Behind the two cells of a battery holder lies a small chamber where the supply lead is soldered to the contacts. Design what shuts it. Origin under the middle of the cells' bay, y to the rear, z up.

The seat is a ledge at z = 15.8, 39 mm wide between the side walls, open to the rear at y = 49.5. The holder's rim is at z = 17. A boss at (0, 42.2) reaches the ledge's height and has a 1.7 mm bore for a 2 x 6 mm tapping screw.

Two contact plates, 11 mm wide and centred at x = ±10, stand between y = 36.7 and 37.2 with their tops at z = 15.7. They must not ride up when cells are pulled out. Cells go down just in front of them.

The lead, two 1.7 mm wires side by side, leaves through a notch in the rear wall, y = 48.3 to 49.5. The notch is 3.6 mm wide at its floor, z = 12.4, and its sides lean outward by 5 degrees. People will tug this lead. 20,000 a year.

One flat ABS moulding does three jobs: it closes the chamber, holds the contacts down and grips the lead.

The plate is 38.8 mm wide and 1.2 mm thick, so it drops between the walls with 0.1 mm on each side and lies flush with the rim. Its front edge reaches y = 36.6, over the contacts' tops, and leaves them 0.1 mm to rise. That edge is chamfered by 0.6 mm on top, where the cells pass.

At the rear a tongue reaches down into the notch to z = 13.6. Only 1.2 mm remains above the notch's floor for wires of 1.7 mm, so the screw squeezes them and a tug doesn't reach the solder joints. The tongue's sides lean like the notch's, with 0.1 mm of clearance, and so find their place.

A single 2.3 mm hole takes the screw. All of it forms in a plain two-part mould, without slides.

CAD program (CadQuery, mm):

```python
"""Holder cover. It shuts the lead chamber; its front edge keeps the end contacts down, and its tongue clamps the lead."""

from math import radians, tan
import cadquery as cq

DRAFT = 0.5
SLOPE = tan(radians(DRAFT))
DECK_DRAFT = 1
CASE_SCREW_D = 2
RUN = 0.2
SLIP = 0.1
HOLDER_L = 77
HOLDER_W = 41.4
HOLDER_H = 17
HOLDER_WALL = 1.2
CHAMBER_L = 11
SHUT_OFF = 5  # lean of the edges of the rear wall's openings, where the mould's halves meet
CELL_Z = 11.3
CONTACT_BELOW = 7.2
CONTACT_SLOT = 0.6
CONTACT_Z, COVER_Z = CELL_Z - CONTACT_BELOW, HOLDER_H - HOLDER_WALL
CONTACT_Y = HOLDER_L / 2 - HOLDER_WALL - (HOLDER_H - CONTACT_Z) * SLOPE
LEAD_NOTCH_W = 3.6
LEAD_GRIP = 1.2
LEAD_GRIP_Z = 13
COVER_SCREW = (0, HOLDER_L / 2 + 3.7)

half_w, front, rear = HOLDER_W / 2 - HOLDER_WALL - SLIP, CONTACT_Y - CONTACT_SLOT, HOLDER_L / 2 + CHAMBER_L

# The lead's notch, which opens the rear wall with leaning edges
notch, lean = LEAD_NOTCH_W / 2 - SLIP, tan(radians(SHUT_OFF))
floor = LEAD_GRIP_Z - LEAD_GRIP / 2
notch_top = notch + (COVER_Z - floor) * lean
opening = (
    cq.Workplane("XZ", origin=(0, rear, 0))
    .polyline([(-notch, floor), (notch, floor), (notch_top, COVER_Z), (-notch_top, COVER_Z)])
    .close()
    .extrude(rear - front)
)

tongue = (
    cq.Workplane(cq.Plane(origin=(0, rear - HOLDER_WALL / 2, COVER_Z), xDir=(1, 0, 0), normal=(0, 0, -1)))
    .rect(2 * LEAD_NOTCH_W, HOLDER_WALL)
    .extrude(COVER_Z - LEAD_GRIP_Z - LEAD_GRIP / 2, taper=DECK_DRAFT)
    .intersect(opening)
)

cover = (
    cq.Workplane("XY", origin=(0, (front + rear) / 2, COVER_Z))
    .rect(2 * half_w, rear - front)
    .extrude(HOLDER_WALL, taper=DECK_DRAFT)
    .faces(">Z")
    .edges("<Y")
    .chamfer(CONTACT_SLOT)
    .union(tongue)
    .faces(">Z")
    .workplane(origin=(*COVER_SCREW, HOLDER_H))
    .hole(CASE_SCREW_D + RUN + 0.1)
)

result = cover
```
